- Closes one side of the welded platform under a robot arm and carries half of the deck. 20 a year.
- Datum: the middle of the side, heights from the floor.
- Below: the flat top of an 80 mm square tube at 110 mm, running the whole length.
- Above: the underside of a 20 mm steel deck at 260 mm, 904 mm long, welded on.
- At both ends a 5 mm closing sheet leans inward, from 545 mm out at the tube to 452 mm out at the deck. It butts against the inner face, its outside flush with this part's edge.
- Load: up to 22 kN downward, spread along the deck, when the arm is stretched over this side.
- The space under the deck must be reachable from this side with hose and brush, through at least 650 × 60 mm.
- Damp food room, washed daily.

The neighbours set a trapezium 150 mm high, 1,090 mm long at the foot and 904 mm at the top. Everything lies in one plane, so I cut it from 8 mm 304 sheet by laser. At twenty a year that needs no tooling, and 304 stands the washing.

The wash opening rises from the foot. It is 800 mm wide at the tube, 730 mm at its top and 78 mm high, with 20 mm radii in the upper corners. A foot 145 mm long remains at each end to weld to the tube.

The band over the opening is the weak place: 72 mm deep, spanning 730 mm. With 22 kN spread over it the moment is 22 × 0.73 / 8 = 2.0 kN m. Alone it would yield, but the welded deck acts as its flange. Counting 100 mm of deck, the section has about 17.6 cm³ and sees 115 MPa.

The model, in FreeCAD:

```python
"""Platform end, drawn lying flat: x from the middle of the side, y the height from the floor, z the thickness."""

import FreeCAD as App
import Part
from FreeCAD import Vector

DECK_TOP = 280

DECK = (452, 555, 20)  # half sizes, thickness
FRAME_TUBE = (80, 8, 70)  # size, wall, height of the axis
FRAME_TOP = FRAME_TUBE[2] + FRAME_TUBE[0] / 2
SKIRT_FOOT = 545
END_PLATE = 8
DECK_UNDERSIDE = DECK_TOP - DECK[2]
thickness = END_PLATE

corners = [(-SKIRT_FOOT, FRAME_TOP), (-400, FRAME_TOP), (-365, 188), (365, 188), (400, FRAME_TOP), (SKIRT_FOOT, FRAME_TOP),
           (DECK[0], DECK_UNDERSIDE), (-DECK[0], DECK_UNDERSIDE)]
outline = Part.makePolygon([Vector(x, y, 0) for x, y in corners + corners[:1]])
piece = Part.Face(outline).extrude(Vector(0, 0, thickness))

# The upper corners of the opening are rounded
rounded = [e for e in piece.Edges if abs(abs(e.CenterOfMass.x) - 365) < 1e-6]
piece = piece.makeFillet(20, rounded)

result = piece
Part.show(result)
```
